- Clamps a rubber foot to the tip of a rover's wheel leg, from inside a window in the foot. Forty a year.
- Window: 26 mm long along the wheel's axle, open at both ends. Its floor is flat over 21 mm across and then curves up; the roof is 16 mm above.
- The roof comes down by some 6 mm under a hard blow.
- An M3 screw comes up through the middle of the floor and ends 3.7 mm above it. It is tightened to 0.8 N m and can't be reached with a nut spanner.
- A metal bush round the screw ends 0.5 mm below the free rubber floor, and stops the clamping there.
- Dry sand, gravel and fine dust.

The screw needs a thread that can't turn, and the rubber needs an even squeeze. A small tapped plate gives both: it bears on the floor, and the foot keeps it from spinning.

It measures 20 x 22 mm. 20 mm uses nearly all of the flat floor without riding up the curve, and 22 mm stays 2 mm inside each open end, away from stones. Corners of 2 mm radius don't cut the rubber.

0.8 N m on M3 pulls with about 1.3 kN. In 3 mm of 5052 that is six turns of thread and roughly 67 MPa of shear, about half of what the metal bears. The plate presses the rubber down by 0.5 mm and then stops on the bush. Screw and plate end well below the roof, even when it is pushed down.

Forty a year are cut by laser from sheet, drilled and tapped in a jig, tumbled and anodised.

The part in CadQuery (millimetres):

```python
"""Foot plate."""

import cadquery as cq

FOOT_PLATE = (3, 20, 22)

result = (
    cq.Workplane("XY")
    .rect(*FOOT_PLATE[1:])
    .extrude(FOOT_PLATE[0])
    .edges("|Z")
    .fillet(2)
    .faces(">Z")
    .workplane(origin=(0, 0, FOOT_PLATE[0]))
    .hole(3)
)
```
